When a burglar has removed a door hinge's pin, this peg alone keeps the shut leaves from sliding apart, against 6 kN. Take its seat as datum: a 12.5 mm flat on a 2.5 mm steel web with an 8 mm hole. Behind the web is a hollow 1.5 mm deep, 12.2 mm across its floor, and nothing may stand out of it. The swing axis lies 30.5 mm to the side and 4 mm below the seat. Shut, the other leaf occupies 1 to 3.5 mm above the seat, with an oval hole centred on the peg, 21.5 mm toward the axis by 19.5 mm. The peg must pass through on its arc with 0.5 mm clearance, and stay engaged if the leaves are forced 12 mm apart. It is fixed for life, outdoors, on 200,000 hinges a year.

Fixing for life in a thin web, with a hollow behind, suggests a rivet. An 8 mm tail passes through and is spread to a 12 x 1.4 mm head, which ends 0.1 mm inside the hollow. At 6 kN the tail sees 6,000 / 50.3, about 119 MPa in shear. Soft C10C wire spreads without cracking and is cold headed, with almost no waste at this volume. Bare, it would rust outdoors, so it is zinc plated and electrocoated together with its leaf, after riveting.

Above the seat a 10.8 mm foot gives the peg a wider stand than its 10 mm body. It is 17 mm tall, so the leaves must part by 16 mm before it leaves the hole.

Height costs clearance, because the tip swings widest. I taper the body to 9.5 mm and round the tip's edge by 0.8 mm. That edge then sweeps a radius of about 40.7 mm and passes the hole's outer edge with 0.8 mm to spare. Before riveting there are no undercuts, so it leaves the heading die freely.

CAD program (CadQuery, mm):

```python
"""Stud. As riveted; z = 0 is the foot's seat on the boss."""

import cadquery as cq

T = 2.5
STUD_H, STUD_D, STUD_TIP, STUD_TIP_R = 17, 10, 9.5, 0.8
FOOT_D, FOOT_H = 10.8, 0.5  # stands on the boss
RIVET_HOLE, RIVET_D, RIVET_H, RIVET_R = 8, 12, 1.4, 0.5  # its tail, and the head riveted on it

half = (
    cq.Sketch()
    .polygon([
        (0, -T - RIVET_H), (RIVET_D / 2, -T - RIVET_H), (RIVET_D / 2, -T), (RIVET_HOLE / 2, -T),
        (RIVET_HOLE / 2, 0), (FOOT_D / 2, 0), (FOOT_D / 2, FOOT_H), (STUD_D / 2, 2 * FOOT_H),
        (STUD_TIP / 2, STUD_H), (0, STUD_H), (0, -T - RIVET_H),
    ])
    .vertices(cq.selectors.NearestToPointSelector((STUD_TIP / 2, STUD_H, 0)))
    .fillet(STUD_TIP_R)
    .reset()
    .vertices(cq.selectors.BoxSelector((0, FOOT_H / 2, -1), (FOOT_D, 3 * FOOT_H, 1)))
    .fillet(FOOT_H)
    .reset()
    .vertices(cq.selectors.NearestToPointSelector((RIVET_D / 2, -T - RIVET_H, 0)))
    .fillet(RIVET_R)
    .reset()
)

stud = cq.Workplane("XZ").placeSketch(half).revolve(360, (0, 0, 0), (0, 1, 0))

result = stud
```
